- What it does: lets an operator unscrew and remove a motor brush by hand, and keeps fingers off live metal.
- Datum: open end of a threaded brass cup, on the brush axis; heights run outward.
- Cup: 11.4 mm across, 9.5 mm long, closed at its outer end, live at 24 V. The cap must stay fixed to it for life.
- Motor cover: its outside lies at height 8.3, with a 16.5 mm hole round the cap. No gap may pass a 2.5 mm probe.
- A soldered lead stands beside the cup, its nearest metal 9.1 mm from the axis, just below the datum.
- The motor's space limit is at height 16.
- Dusty air, 85 °C.
- 12,000 a year.

The cap must insulate, give grip and never come loose from its brass cup. Moulding it round the cup can do all three without another fastener, but a smooth, round cup would leave only the plastic's shrinkage to hold the cap, and that grip slackens with heat and years. So the cup's designer is asked for a diamond knurl, cut 0.3 mm deep at 1.6 mm pitch round the solid 2.5 mm at its closed end, which the plastic fills and so locks against both turning and pulling. The cap's bore is drawn with the ridges that fill it. PBT-GF30 insulates, and its glass stiffens a thin wall at 85 °C.

The neck is 14.4 mm across at the mouth, leaving 1.5 mm of plastic round the cup and nearly 2 mm to the lead. From height 7 the head takes over, about 15.2 mm across and 5 mm tall. It fills the cover's hole to within 0.7 mm a side and stands 3.7 mm out of it. Above the cup's closed end 2.5 mm of plastic remains.

Eighteen shallow flutes, 0.25 mm deep, give fingers a hold without opening the gap much. A 1 mm chamfer takes the edge off the top. The mould parts under the head, so neck and head taper 1° in opposite directions from there, and the flutes lean with the head.

CAD program (build123d, mm):

```python
"""Brush cap."""

from math import radians, tan
from build123d import *

DRAFT_FINE = 1
CAP_D, CAP_HEAD_L, CAP_TOP_R, CAP_CHAMFER = 15, 5, 37, 1
CAP_NECK_D, CAP_BASE_R = 14.4, 25
FLUTES, FLUTE_D, FLUTE_DEPTH = 18, 5, 0.25
CAP_INSERT_D = 11.4
CAP_FLOOR_T = 2.5
KNURL_DEPTH, KNURL_GROOVES, KNURL_ANGLE = 0.3, 19, 30  # so many grooves each way round the cup's closed end
SLEEVE_OUT_R = 31.5
DISC_T = 0.5
CAP_BORE_L = SLEEVE_OUT_R + DISC_T - CAP_BASE_R
CAP_INSERT_L = CAP_BORE_L + CAP_FLOOR_T
UP = (Align.CENTER, Align.CENTER, Align.MIN)


def lean(height, draft):
    return height * tan(radians(draft))


neck, rim = CAP_TOP_R - CAP_HEAD_L - CAP_BASE_R, CAP_D / 2 + lean(CAP_HEAD_L, DRAFT_FINE)
with BuildPart() as cap:
    with Locations((0, 0, neck)):
        Cone(rim, CAP_D / 2, CAP_HEAD_L, align=UP)
        chamfer(cap.edges().sort_by(Axis.Z)[-1], CAP_CHAMFER)
        with PolarLocations(rim - FLUTE_DEPTH + FLUTE_D / 2, FLUTES):
            Cylinder(FLUTE_D / 2, 3 * CAP_HEAD_L, rotation=(0, -DRAFT_FINE, 0), mode=Mode.SUBTRACT)
    Cone(CAP_NECK_D / 2, CAP_NECK_D / 2 + lean(neck, DRAFT_FINE), neck, align=UP)
    Cylinder(CAP_INSERT_D / 2, CAP_INSERT_L, align=UP, mode=Mode.SUBTRACT)
    # Ridges that fill the cup's diamond knurl: square bars on edge, sunk in the wall
    ridge = KNURL_DEPTH * 8 ** 0.5
    for side in (1, -1):
        with Locations((0, 0, CAP_BORE_L + CAP_FLOOR_T / 2)):
            with PolarLocations(CAP_INSERT_D / 2 + KNURL_DEPTH, KNURL_GROOVES):
                with Locations(Rot(X=side * KNURL_ANGLE)):
                    Box(ridge, ridge, CAP_FLOOR_T - KNURL_DEPTH, rotation=(0, 0, 45))

result = cap.part
```
